Design the piece that holds a small rope winch upright on a machine's foot. Datum: on the foot's top, below the motor shaft, in the plane of the motor's mounting face; y forward, z up.

- Motor, behind the plane: shaft along y at z = 39; flange 56.4 mm square and 5 mm thick, with four 5.1 mm holes on a 47.14 mm square; pilot 38.1 mm across, 1.6 mm high.
- Foot: 3.5 mm thick, with two 5.5 mm holes at x = ±14, y = -21, reached from below.
- Rope: pulls up with at most 152 N at x = -7.5, y = 14.
- In front: a rope guard with two M3 screws at x = ±7, z = 64.
- Behind, above the motor: an M4 earth screw at x = -16, z = 79; an M4 cable clip screw at x = 0, z = 102. Both go in from behind.
- Dry, indoors, inside a cover.
- Yearly need: 4,000.

One bend joins a foot flange to an upright motor plate, so the bracket is a laser-cut strip of S235, 57 mm wide to suit the motor, then zinc plated.

At the line of the foot screws the rope's pull bends the flange by 152 x 35 = 5,320 N mm. Less its two holes, the section there is 47 x 5 mm, and the stress is 27 MPa. Strength would allow thinner sheet. The 5 mm is for the threads: all screws go straight into the plate, with about six turns for M5 and seven for M4, and no loose nuts.

The inside bend radius is 5 mm, so the curve ends 10 mm above the foot. The motor's lower edge is at 10.8 mm and clears it. The two lower motor holes begin only 3.4 mm above the curve, where bending would pull them out of round, so these two are drilled and tapped after the bend is made.

A 38.3 mm bore centres the motor's pilot. The upright reaches 110 mm, enough to carry the clip screw at 102. The flange runs back 33 mm behind the motor face, past the foot screws, to resist tipping.

CAD program (FreeCAD, mm):

```python
"""Winch bracket."""

import FreeCAD as App
import Part
from FreeCAD import Vector
from math import sqrt

UP = Vector(0, 0, 1)
BACK = Vector(0, -1, 0)
FOOT_TOP = 25
WINCH_X, WINCH_Z, WINCH_Y, STEPPER_PITCH = 46, 64, 75, 47.14  # NEMA 23
BRACKET_T, BRACKET_W, BRACKET_H, BRACKET_BASE = 5, 57, 110, 38
BRACKET_SCREWS = [(WINCH_X + dx, WINCH_Y - 21) for dx in (-14, 14)]
KEEPER_SCREWS = [(-7, 25), (7, 25)]
STEPPER_SCREWS = [(i * STEPPER_PITCH / 2, k * STEPPER_PITCH / 2) for i in (-1, 1) for k in (-1, 1)]
FOOT_EARTH, FOOT_CLAMP = (WINCH_X - 16, WINCH_Y, 104), (WINCH_X, WINCH_Y, FOOT_TOP + BRACKET_H - 8)


def tapped(at, along, m, length):
    """A tapped hole, as wide as its thread."""
    return Part.makeCylinder(m / 2, length, Vector(*at), along)


def bent_strip(base, height, t, width):
    """A strip along x, bent at an inside radius of t, with its upright between y = 0 and y = t."""
    def point(y, z):
        return Vector(-width / 2, y, z)

    def bend(start, r, end):
        middle = point(-t + r * sqrt(0.5), 2 * t - r * sqrt(0.5))
        return Part.Arc(start, middle, end).toShape()

    front = t - base
    outline = Part.Wire([
        Part.makeLine(point(front, 0), point(-t, 0)),
        bend(point(-t, 0), 2 * t, point(t, 2 * t)),
        Part.makeLine(point(t, 2 * t), point(t, height)),
        Part.makeLine(point(t, height), point(0, height)),
        Part.makeLine(point(0, height), point(0, 2 * t)),
        bend(point(0, 2 * t), t, point(-t, t)),
        Part.makeLine(point(-t, t), point(front, t)),
        Part.makeLine(point(front, t), point(front, 0)),
    ])
    return Part.Face(outline).extrude(Vector(width, 0, 0))


BRACKET_BORE, BRACKET_AXIS = 38.3, WINCH_Z - FOOT_TOP
BRACKET_HOLES = [
    *[tapped((x - WINCH_X, y - WINCH_Y, 0), UP, 5, 7) for x, y in BRACKET_SCREWS],
    *[tapped((x, BRACKET_T, BRACKET_AXIS + z), BACK, 4, 7) for x, z in STEPPER_SCREWS],
    *[tapped((x - WINCH_X, BRACKET_T, z - FOOT_TOP), BACK, 4, 7) for x, _, z in (FOOT_EARTH, FOOT_CLAMP)],
    *[tapped((x, BRACKET_T, BRACKET_AXIS + z), BACK, 3, 7) for x, z in KEEPER_SCREWS],
]

bracket = bent_strip(BRACKET_BASE, BRACKET_H, BRACKET_T, BRACKET_W)
bore = Part.makeCylinder(BRACKET_BORE / 2, BRACKET_T, Vector(0, BRACKET_T, BRACKET_AXIS), BACK)
bracket = bracket.cut([bore, *BRACKET_HOLES])

result = bracket
Part.show(result)
```
